Design the roof of the equipment bays on either side of our tunnel rig. Measure x outward from the rig's centreline and y back from the front jacks.

The bay runs from x = 605 to 1,305 mm and from y = 2,020 to 5,079 mm. Cross walls at y = 2,025 and 3,555 mm carry the roof, and a bulkhead closes its rear end. The engine bonnet lies on the inner edge and is held by M6 bolts at x = 630 mm, y = 2,200, 3,200 and 4,200 mm.

On the left, the oil tank's filter stands below, centred on x = 960, y = 4,330 mm. Its flange is 164 mm square. It must be filled, unbolted and lifted out from above, through an opening with a removable 3 mm cover. The left boom's post turns 79 mm above the roof there, and is swung inboard first. On the right, the 380 V switch cabinet stands under the same spot. Water drips on the roof all day. We build 30 rigs a year, with a left and a right roof on each.

A flat blank of 700 × 3,059 mm covers the bay in one piece, so there is no seam to leak except round the hatch cover. It is cut from 6 mm S235 and welded to the walls.

The thickness comes from the screws. The bonnet and the hatch cover are held by M6 bolts tapped straight into the roof, and 6 mm gives a thread as deep as the bolt is thick. No nuts are needed underneath, so one person can do the bolts up from above.

The opening over the filter is 260 mm square with 40 mm corners. It clears the 164 mm flange all round, by 18 mm at the rear. Four tapped holes on a 286 mm square hold its cover. Steel on steel, the cover would let water in between bolts so far apart, over the oil filler on the left and the switch cabinet on the right. So a closed-cell nitrile rubber strip, 10 mm wide and 3 mm thick, is glued to the painted roof round each opening, inside the bolts. EPDM would swell in the oil that drips from the filter as it is lifted out. A 1.6 mm washer under the cover at each bolt stops it with the strip squeezed by nearly half, which leaves enough to press midway, where the cover bows a little. These four bolts and the bonnet's three go in with thread locker, fresh each time, to seal their threads.

Since the sheet is flat and has no folds, the same blank turned over is the right-hand roof. The right side gets an opening it doesn't need, closed by the same cover and strip, and the shop keeps one drawing.

CAD program (OpenSCAD, mm):

```openscad
// Bay roof.
// The left roof, so x is negative here; z = 0 is the middle of the sheet.

$fn = 96;

FRAME_RAIL = [200, 350];
FRAME_X = 480;
FRAME_OUTSIDE = FRAME_X + FRAME_RAIL[0] / 2;
FRAME_PLATE = 25;
WALL = 10;
SKIN = 6;
BAY_INSIDE = FRAME_OUTSIDE + FRAME_PLATE;
BODY_SIDE = 1305;
BAY_Y = [2025, 3555, 5085];
JACK_BULKHEAD = 12;
HATCH_LAP = 26;
FILTER_HATCH = [-1090, -830, 4170, 4430];

function grid(du, dv, at = [0, 0], nu = 2, nv = 2) = [
    for (i = [0 : nu - 1], j = [0 : nv - 1])
        at + [(i - (nu - 1) / 2) * du, (j - (nv - 1) / 2) * dv]
];

function hatch_bolts(opening) = grid(
    opening[1] - opening[0] + HATCH_LAP,
    opening[3] - opening[2] + HATCH_LAP,
    [(opening[0] + opening[1]) / 2, (opening[2] + opening[3]) / 2]
);

BONNET_BOLTS = grid(2 * BAY_INSIDE + 50, 1000, [0, 3200], 2, 3);

// A rectangle between limits.
module panel(u0, u1, v0, v1, radius = 0) {
    offset(r = radius) offset(delta = -radius)
        translate([u0, v0]) square([u1 - u0, v1 - v0]);
}

module holes(diameter, points) {
    for (p = points) translate(p) circle(d = diameter);
}

module hatchway(opening) {
    panel(opening[0], opening[1], opening[2], opening[3], 40);
    holes(6, hatch_bolts(opening));
}

module bay_roof() {
    linear_extrude(height = SKIN, center = true)
        difference() {
            panel(-BODY_SIDE, -BAY_INSIDE, BAY_Y[0] - WALL / 2, BAY_Y[2] - JACK_BULKHEAD / 2);
            holes(6, [for (i = [0 : 2]) BONNET_BOLTS[i]]);
            hatchway(FILTER_HATCH);  // a nitrile rubber strip is glued on round it, inside the bolts
        }
}

bay_roof();
```
